To run quietly along rough joists, the guide rollers on an inspection robot's mast need soft tyres. The hub offers a plain seat, 50 mm in diameter and 17 mm wide, between an inner flange of 56 mm and an outer cap of 51 mm. The tyre must hold there by itself, take 28 N as it meets a beam, and may be up to 70 mm across. Crawl spaces are dusty, and old pipes or tools can leave oil on the timber. Each robot has two, which makes 200 a year.

Oil on the timber points to NBR, which resists it. The shape is a simple ring, so compression moulding in a small two-part tool suits 200 a year.

The bore is 49 mm on a 50 mm seat. That stretches the rubber by 2 %, enough to grip without glue, while a worn tyre can still be pulled over the low side of the hub. The width fills the 17 mm between flange and cap.

An outside diameter of 63 mm gives 7 mm of rubber and puts the tread 3.5 mm above the flange, so the timber meets rubber and not the hub. Both outer edges have a 4 mm radius, to ride over a joist's corner and not catch on it. A bead of 0.5 mm radius runs round the middle of the tread.

The model, in CadQuery:

```python
"""Tyre. Its axis is z, which counts outward from the robot's centre plane; the hub's seat begins at the inner flange, at z = 49."""

import cadquery as cq

TYRE_Y, TYRE_BORE, TYRE_D, TYRE_EDGE = (49, 66), 49, 63, 4
TYRE_RIB = 0.5  # radius of the bead round its middle

middle = sum(TYRE_Y) / 2

tyre = (
    cq.Workplane("XZ")
    .moveTo(TYRE_BORE / 2, TYRE_Y[0])
    .lineTo(TYRE_D / 2 - TYRE_EDGE, TYRE_Y[0])
    .tangentArcPoint((TYRE_EDGE, TYRE_EDGE))
    .lineTo(TYRE_D / 2, middle - TYRE_RIB)
    .threePointArc((TYRE_D / 2 + TYRE_RIB, middle), (TYRE_D / 2, middle + TYRE_RIB))
    .lineTo(TYRE_D / 2, TYRE_Y[1] - TYRE_EDGE)
    .tangentArcPoint((-TYRE_EDGE, TYRE_EDGE))
    .lineTo(TYRE_BORE / 2, TYRE_Y[1])
    .close()
    .revolve(360, (0, 0, 0), (0, 1, 0))
)

result = tyre
```
